Inside the hub of an electric spraying drone, current from two battery packs has to reach eight arms. Your part is the positive conductor, 100 a year.

All positions are on a 61 mm radius about the hub's axis. Eight connectors are soldered in, each with an 8 mm pin that reaches 5 mm down, at 22.5 degrees and every 45 degrees on. Four insulators with M4 threads carry the part from below at 0, 90, 180 and 270 degrees. The packs' M8 cable lugs sit on top at 40 and 140 degrees, and a fitter can reach them only from above.

In normal flight both packs share the load. With one pack dead, up to 600 A comes in at one lug until the aircraft is down. The system runs at up to 75.6 V. The negative conductor lies in the same plane and begins at a radius of 78 mm; keep at least 4 mm from it. Damp air and some spray get in.

A closed ring gives the current two ways round, so 600 A at one lug splits into about 300 A each way. I cut it from 3 mm copper sheet, 50 to 72 mm in radius. The narrowest section is at a connector's hole: (22 - 8.1) x 3 = 42 mm2, or about 7 A/mm2. That is acceptable for a short emergency descent, and normal flight with both packs brings it down to about 5 A/mm2.

The outer edge stays 6 mm from the negative conductor. Damp could still bridge that gap, so the ring is tinned and coated with epoxy powder except at its contact faces.

The lugs can't be held from below. Two 8 mm holes therefore take clinched M8 studs, and a nut from above does the rest. The connectors' holes are 8.1 mm, a close fit for solder, and the four insulator holes are 4.5 mm. The laser cuts all but the studs' holes, which are drilled because clinching needs an accurate bore.

The model, in build123d:

```python
"""Plus bar."""

import math
from build123d import *

ARMS = 8
ARM_STEP = 360 / ARMS
BUS_T = 3
PLUS_R = (50, 72)
MINUS_R = (78, 100)
BUS_POSTS = (0, 90, 180, 270)
BUS_STUDS = {PLUS_R: (40, 140), MINUS_R: (56, 124)}
PLUG_PIN_D = 8
BUS_STUD = (8, 20)  # thread and length; clinched into the bar, so that a lug's nut is worked from above alone
CLEAR = {3: 3.4, 4: 4.5, 5: 5.5, 6: 6.6, 8: 9}
CUT = Mode.SUBTRACT


def sin(degrees):
    return math.sin(math.radians(degrees))


def cos(degrees):
    return math.cos(math.radians(degrees))


def polar(radius, angle):
    return radius * cos(angle), radius * sin(angle)


ARM_WAYS = [ARM_STEP * (k + 0.5) for k in range(ARMS)]
ring = PLUS_R

middle = sum(ring) / 2
with BuildPart() as bar:
    with BuildSketch():
        Circle(ring[1])
        Circle(ring[0], mode=CUT)
        for d, ways in ((CLEAR[4], BUS_POSTS), (BUS_STUD[0], BUS_STUDS[ring]), (PLUG_PIN_D + 0.1, ARM_WAYS)):
            with Locations(*[polar(middle, way) for way in ways]):
                Circle(d / 2, mode=CUT)
    extrude(amount=BUS_T)

result = bar.part
```
